A transport robot's computer sits just inside its right flank, where air can reach its fins. This part holds it on the frame.

Datum: the floor under the drive axle, x right, y forward, z up, in mm.

- Two upright steel posts, 25.4 square, stand at x 195, y −240 and −100; their outer faces are at x 207.7.
- The computer, 126 long, 100 high, 42 deep and 0.65 kg, goes on from outside with four M4 screws at y −204 and −124, z 62 and 174.
- The outer cover's inner face is at x 278, and the floor plate's top at z 52.
- The right suspension's pivot pin, 115 long with a head of 25, lies along x at y −185, z 112.6, inside the posts' outer faces. It goes in and out from outside, with this part welded on and the computer off.
- The screws must go in with one tool, from outside.
- The robot jolts over 5 mm sills. Indoors, dry.
- 300 a year.

The load is only 0.65 kg on four screws, so a flat sheet between the two posts is enough. It is laser cut from 1.21 mm S235, as steel can be welded straight to the posts, and coated with the frame.

The panel is 168 long, so it covers both posts and ends 1.3 past each. It is 126 high, which leaves 7 from the screws' centres to the edge, and it starts 3 above the floor plate.

Four holes take M4 clinch nuts from the inner side. The sheet is too thin to tap, and loose nuts would need a second tool behind it. The nuts sit between the posts and clear them by 7 at the nearest.

A 96 × 84 window behind the computer lets the suspension's pin through, with 14 beside its head at the nearest, so it must stay open. It also takes out about 75 g of the panel's 200 g.

CAD program (build123d, mm):

```python
"""Computer panel. Carries the computer just inside the right flank.
Drawn flat: x here is the robot's y, y is its z, and z points outward from the posts' outer faces (the robot's x 207.7)."""

from build123d import *

THIN = 1.21
CLINCH = {3: (4.2, 6.3, 1.5), 4: (5.4, 7.9, 2), 5: (6.4, 8.7, 2), 6: (8.7, 11, 4)}  # self-clinching nuts: shank, body, height
SIDES = (-1, 1)
RIGHT = (1, 0, 0)
UP = (0, 0, 1)
PANEL_Y = (-254, -86)
COMPUTER_AT = (-164, 118)
COMPUTER_SCREWS = (80, 112)
COMPUTER_WINDOW = (96, 84)


def at_z(z, x=0, y=0):
    return Plane((x, y, z), RIGHT, UP)


def grid(w, h, u=0, v=0):
    return [(u + a * w / 2, v + b * h / 2) for a in SIDES for b in SIDES]


def panel(size, plane=Plane.XY, r=0, spots=((0, 0),)):
    """Rectangles about the spots; r="full" gives them round ends."""
    with BuildSketch(plane) as s:
        with Locations(*spots):
            if r == "full":
                SlotOverall(max(size[:2]), min(size[:2]), rotation=90 * (size[1] > size[0]))
            elif r:
                RectangleRounded(*size[:2], r)
            else:
                Rectangle(*size[:2])
    return s.sketch


def discs(d, plane=Plane.XY, spots=((0, 0),)):
    with BuildSketch(plane) as s:
        with Locations(*spots):
            Circle(d / 2)
    return s.sketch


def cut(sketch, depth):
    """Sinks a sketch into the piece, against its plane's normal."""
    extrude(sketch, -depth, mode=Mode.SUBTRACT)


def holes(plane, spots, d, depth):
    cut(discs(d, plane, spots), depth)


COMPUTER_NUTS = grid(*COMPUTER_SCREWS, *COMPUTER_AT)

with BuildPart() as p:
    extrude(panel((PANEL_Y[1] - PANEL_Y[0], COMPUTER_SCREWS[1] + 14), r=4, spots=[(sum(PANEL_Y) / 2, COMPUTER_AT[1])]), THIN)
    holes(at_z(THIN), COMPUTER_NUTS, CLINCH[4][0], THIN)
    cut(panel(COMPUTER_WINDOW, at_z(THIN), 10, [COMPUTER_AT]), THIN)

result = p.part
```
